The rear bay of an instrument needs an upright carrier for its electronics, fitted as one unit. 400 a year.

Datum: the bulkhead's rear face (y 0) and the floor (z 0); x from the carrier's left face.
- Right side: three boards 160 x 110, holes 150 x 100, centred at y 107, z 100, 218 and 338.
- Left side: one board 110 x 70, holes 100 x 60, at y 120, z 243; a 0.6 kg power supply, M3 at y 63 and 141, z 143; an air pump, M3 at y 85 and 115, z 323.
- Fixings at x 10: M3 nuts in the bulkhead at z 160, 278 and 398; M3 screws up through the floor at y 40 and 150.
- Rear panel at y 188.5. The base's rear rim, 42 high, stands at y 186.5. The bulkhead's foot runs along the floor to y 18. The bulkhead's opening for cooling air, x -21 to 49 and z 23 to 73, must not be covered. Keep below z 418.
- Cables must cross from side to side.

Boards on both faces of one upright sheet use the bay's height, and the whole unit can be wired on the bench. It is 2 mm galvanised steel, laser-cut and folded twice; hidden inside, it needs no paint.

One 16 mm flange stands against the bulkhead and another on the floor. The floor flange has clinch nuts, since its screws come from below. The bulkhead screws lie at heights between and above the boards, so a driver reaches them with everything fitted.

Sixteen 4.2 holes take pressed-in standoffs. The rearmost are 6 from the sheet's edge, enough for pressing without a bulge. The sheet ends at y 188, 0.5 before the rear panel.

The lower corners are cut away, at the front for the bulkhead's foot and its air opening, and at the rear for the base's rim. The bulkhead flange starts at z 98, above that opening.

Three slots of 44 x 12 near the bulkhead and one of 100 x 18 at the bottom let cables through beside the boards instead of round the plate. Bare, their laser-cut edges can chafe the insulation, so all four get slotted push-on plastic edging for 2 mm sheet, 0.53 m in all, before the boards and the power supply go on; at 1.5 thick it leaves them 9 and 15 wide. Its lips may reach 3.5 over the sheet: the lowest of the three slots ends 3.9 from the power supply's case.

CAD program (CadQuery, mm):

```python
"""Board plate. Here the carrier's left face is at x 60, the bulkhead's rear face at y 350 and the floor at z 2."""

import math
import cadquery as cq

CLEARANCE = {3: 3.4}
CLINCH_HOLE = {3: 4.2}

DEPTH = 540
SKIN, CHASSIS = 1.5, 2  # sheet of the covers and of the chassis; a bend's inside radius is the thickness
FLOOR = CHASSIS
SILL = 44
REAR_Y = DEPTH - SKIN
WALL_Y = 348
WALL_BACK = WALL_Y + CHASSIS
PLATE_X, CARD, CARD_Y, CARD_Z = 60, (160, 110), 457, (102, 220, 340)
CARD_HOLES = [(i * (CARD[0] / 2 - 5), j * (CARD[1] / 2 - 5)) for i in (-1, 1) for j in (-1, 1)]
SUPPLY_AT, PUMP_AT = (452, 145), (450, 325)
COOLER_AT, COOLER_SIZE = (470, 245), (110, 70)
COOLER_HOLES = [(i * (COOLER_SIZE[0] / 2 - 5), j * (COOLER_SIZE[1] / 2 - 5)) for i in (-1, 1) for j in (-1, 1)]
WIRE_SLOT_Y, WIRE_SLOT_Z, LOW_SLOT = 366, (217, 280, 345), (450, 30)  # the first clears the power supply by its edging's lip

PLATE_SCREWS = [(PLATE_X + 10, z + CARD[1] / 2 + 5) for z in CARD_Z]  # x, z
PLATE_FOOT_SCREWS = [(PLATE_X + 10, y) for y in (390, 500)]  # x, y
SUPPLY_SCREWS = [(SUPPLY_AT[0] + y, SUPPLY_AT[1]) for y in (-39, 39)]  # y, z
PUMP_SCREWS = [(PUMP_AT[0] + y, PUMP_AT[1]) for y in (-15, 15)]  # y, z


def flange(plane, corner, length, leg, t):
    """A right-angle bend along the outer corner, and its leg along the plane's x. The parent sheet lies along the plane's y, from 2 t on."""
    s = math.sqrt(0.5)
    outer, inner = 2 * t * (1 - s), t * (2 - s)
    return (
        cq.Workplane(plane, origin=corner)
        .moveTo(0, 2 * t)
        .threePointArc((outer, outer), (2 * t, 0))
        .lineTo(leg, 0)
        .lineTo(leg, t)
        .lineTo(2 * t, t)
        .threePointArc((inner, inner), (t, 2 * t))
        .close()
        .extrude(length)
    )


t, rear = CHASSIS, REAR_Y - 0.5  # the standoffs keep 6 from every edge
standoffs = [(CARD_Y + y, card_z + z) for card_z in CARD_Z for y, z in CARD_HOLES]
standoffs += [(COOLER_AT[0] + y, COOLER_AT[1] + z) for y, z in COOLER_HOLES]

plate = (
    cq.Workplane("YZ", origin=(PLATE_X, 0, 0))
    .polyline([
        (WALL_BACK + 2 * t, 80), (372, 80), (372, FLOOR + 2 * t), (rear - 20, FLOOR + 2 * t),
        (rear - 20, SILL + 1), (rear, SILL + 1), (rear, 407), (WALL_BACK + 2 * t, 407),
    ])
    .close()
    .extrude(t)
)

# ways for the cables; all four slots get push-on edging
sheet = cq.Workplane("YZ", origin=(PLATE_X, 0, 0))
plate = (
    plate
    .cut(sheet.pushPoints([(WIRE_SLOT_Y, z) for z in WIRE_SLOT_Z]).slot2D(44, 12, 90).extrude(t))
    .cut(sheet.pushPoints([LOW_SLOT]).slot2D(100, 18).extrude(t))
    .cut(sheet.pushPoints(standoffs).circle(4.2 / 2).extrude(t))
    .cut(sheet.pushPoints(SUPPLY_SCREWS + PUMP_SCREWS).circle(CLEARANCE[3] / 2).extrude(t))
)

plate = (
    plate
    .union(flange("XY", (PLATE_X, WALL_BACK, 100), 405 - 100, 16, t))
    .union(flange("XZ", (PLATE_X, rear - 23, FLOOR), rear - 23 - 375, 16, t))
)

wall_holes = (
    cq.Workplane("XZ", origin=(0, WALL_BACK + t, 0))
    .pushPoints(PLATE_SCREWS)
    .circle(CLEARANCE[3] / 2)
    .extrude(t)
)
# the holes that the clinch nuts are pressed into
foot_holes = (
    cq.Workplane("XY", origin=(0, 0, FLOOR))
    .pushPoints(PLATE_FOOT_SCREWS)
    .circle(CLINCH_HOLE[3] / 2)
    .extrude(t)
)

result = plate.cut(wall_holes).cut(foot_holes)
```
